- Front contact bumper of a round indoor robot: it must report a touch from ahead or from the front quarters.
- Datum: x forward from the robot's centre, z from the floor.
- It slides 4 mm rearward on two shoulder screws with M5 ends, at y = ±50, z = 66. Their shoulders end at x = 256, and a spring on each pushes forward with 10 N.
- A microswitch plunger waits at x = 249, y = 0, z = 48. It has 5 mm of overtravel.
- The chassis plate's round edge, radius 252, z = 38 to 43, may serve as end stop.
- Ribbon switches 4 thick lie on the skirt behind, 49 degrees to either side, z = 65 to 79. The skirt's radius there grows from 259 at z = 35 to 266 at z = 100.
- Each side skirt has a slot 3.6 high at z = 52, from x = 102 to 144, to steady the ends.
- Room: the skirts' recess ends at z = 104, and at x = 86 low down. Keep 30 off the floor.
- It must match the glossy white covers around it. 5,000 a year.

One moulded arc can do all the touching. It is ABS with a 3 mm wall, spans up to 144 degrees, and stands from 35 to 100 mm over the floor. Its outside bulges to about 275 mm radius, so it meets an obstacle before the skirt does.

Everything functional grows from the back and draws in one direction. Two 12 mm bosses take heat-set M5 inserts for the shoulder screws. A thin finger ends at x = 249 and presses the switch. Below it, a heel 24 mm wide stops at x = 256, 4 mm from the chassis plate, so the plate takes a hard push and the switch doesn't.

The wings are long and would droop or flap on two central screws. A 2 mm tongue on each rides in the skirt's slot with clearance, which holds its height but lets it move in onto the ribbon switch. The gate is in the lower edge, out of sight, and gloss white paint matches the covers.

CAD program (build123d, mm):

```python
"""Bumper. The robot faces -x here, so the brief's x = 256 is -256."""

from functools import cache
from math import radians, tan
from build123d import *

SIDES = (-1, 1)  # left, right; also front, rear
WALL = 3
DRAFT = 1
SKIRT_BOTTOM = 35
BUMPER_TOP = 100
BUMPER_TRAVEL = 4
GUIDE_Y = 50
GUIDE_Z = 66
GUIDE_X = -256
WING_TONGUE, WING_TONGUE_Z = (-114, 222, 236), 52  # tip, inner and outer edge; it rides in a slot of the side skirt
SWITCH_Z = 48
FINGER_X = -249
PLATE_Z, PLATE_T, PLATE_R = 38, 5, 252
PLATE_TOP = PLATE_Z + PLATE_T


def outline(corners):
    """A flat face through corners (x, y) or (x, y, radius)."""
    area = sum(a[0] * b[1] - a[1] * b[0] for a, b in zip(corners, corners[1:] + corners[:1]))
    face = Face(Wire.make_polygon([c[:2] for c in corners[::1 if area > 0 else -1]]))
    for x, y, radius in (c for c in corners if len(c) == 3):
        face = face.fillet_2d(radius, [face.vertices().sort_by_distance((x, y, 0))[0]])
    return face


def cone(at, way, d, length, draft=DRAFT):
    """A round boss or core pin that is d across at its start and widens by the draft."""
    return Solid.make_cone(d / 2, d / 2 + length * tan(radians(draft)), length, Plane(at, z_dir=way))


def bosses(seats, way, inside, d=7, pilot=2.8):
    """Adds screw bosses that run from their seats into the wall."""
    add([cone(at, way, d, 45) & inside for at in seats])
    add([cone(at, way, pilot, 45, -0.5) & inside.moved(Pos(Vector(way) * -0.7)) for at in seats], mode=Mode.SUBTRACT)


def turned(profile, at=Location(), arc=360):
    """A solid of revolution about z from corners (radius, height), spread evenly about +x."""
    return at * Solid.revolve(Rot(0, 0, -arc / 2) * (Plane.XZ * outline(profile)), arc, Axis.Z)


def side_zone(corners):
    """All that lies within corners (x, z), seen from the side."""
    return Solid.extrude(Plane.XZ.offset(300) * outline(corners), (0, 600, 0))


def prism(face, z0, z1):
    return Solid.extrude(Pos(0, 0, z0) * face, (0, 0, z1 - z0))


def lug(face, thickness, at_x=0):
    """A flat lug about z = 0 that draws along x; it has its thickness at at_x, and grows toward +x."""
    size = face.bounding_box()
    ends = ((size.min.X - 1, -1), (size.max.X + 1, -1), (size.max.X + 1, 1), (size.min.X - 1, 1))
    return prism(face, -5, 5) & side_zone([(x, way * (thickness / 2 + (x - at_x) * tan(radians(0.55)))) for x, way in ends])


def bumper_zone(grow=0):
    """All that lies behind the bumper, seen from the side."""
    return side_zone([(-300, 0), (grow - 90, 0), (grow - 90, 62 + grow / 2, 10), (grow / 2 - 126, BUMPER_TOP + grow), (-300, BUMPER_TOP + grow)])


@cache
def make_bumper():
    profile = [(267, SKIRT_BOTTOM), (273, 42, 10), (275, 54, 4), (272, BUMPER_TOP)]
    centre, (tip, inner, outer) = Location((-6, 0, 0), 180), WING_TONGUE
    with BuildPart() as bumper:
        add(turned(profile + [(r - WALL, z + (68 - z) / 100, *more) for r, z, *more in profile[::-1]], centre, 160))
        add(bumper_zone(0.1), mode=Mode.INTERSECT)
        inside = turned([(0, SKIRT_BOTTOM), *((r - WALL / 2, z) for r, z, *_ in profile), (0, BUMPER_TOP)], centre, 170)
        bosses([(GUIDE_X, side * GUIDE_Y, GUIDE_Z) for side in SIDES], (-1, 0, 0), inside, 12, 6)  # for M5 heat-set inserts
        finger = Plane((FINGER_X, 0, SWITCH_Z), (0, 1, 0), (-1, 0, 0)) * Face.make_rect(8, 2)
        heel = Plane((-PLATE_R - BUMPER_TRAVEL, 0, PLATE_TOP - 1), (0, 1, 0), (-1, 0, 0)) * Face.make_rect(24, 2)  # meets the chassis plate
        add([Solid.extrude_taper(finger, (-34, 0, 0), -0.5) & inside, Solid.extrude_taper(heel, (-20.5, 0, 0), -0.5)])
        add([Location((tip, 0, WING_TONGUE_Z), 180) * lug(outline([(0, side * inner, 3), (70, side * (inner - 2)), (70, side * (outer + 2)), (0, side * outer, 3)]), 2) & inside for side in SIDES])
    return bumper.part


result = make_bumper()
```
